A tubular grab handle on a children's climbing frame needs a foot at each end to fix it to a wooden post. Put your datum where the tube's axis meets the post. The tube is mild steel, 19 mm across, and stands square to the post's face. A 6 mm pan-head wood screw with a 12 mm head enters the post 22 mm further along, away from the grip. It has to be driven with the tube already in place.

The child's pull on the handle is 500 N, so each foot sees 250 N straight away from the post, or along it at the grip, 80 mm out. Bare hands will brush past, and it is outdoors all year. The handles take 24,000 feet a year.

The foot is a small lever: the tube pulls at one end and the screw holds 22 mm away. That is 250 x 22 = 5.5 Nm at the screw hole. With a plate 26 mm wide and 4 mm thick, less the 6.5 mm hole, the stress is 106 MPa, under half the yield of S235. A pull along the post is worse: if the legs don't share it as a frame, it brings 250 x 80 = 20 Nm and bends the plate, so it is to be tested.

The outline is a plain slot shape, 48 mm long, with no corners to catch a hand. Its round end leaves 3.5 mm around the tube for the weld, and the screw head stays 6.5 mm clear of the tube.

Such a flat piece with one hole can be pierced and blanked in a single press stroke, and 24,000 a year pay for the die. Tumbling takes off the burrs. The coat is powder, put on after welding.

The model, in CadQuery:

```python
"""Handle foot."""

import cadquery as cq

FOOT_W, FOOT_T, FOOT_SCREW, FOOT_HOLE = 26, 4, 22, 6.5

result = (
    cq.Workplane("XY")
    .moveTo(FOOT_SCREW / 2, 0)
    .slot2D(FOOT_SCREW + FOOT_W, FOOT_W)
    .moveTo(FOOT_SCREW, 0)
    .circle(FOOT_HOLE / 2)
    .extrude(FOOT_T)
)
```
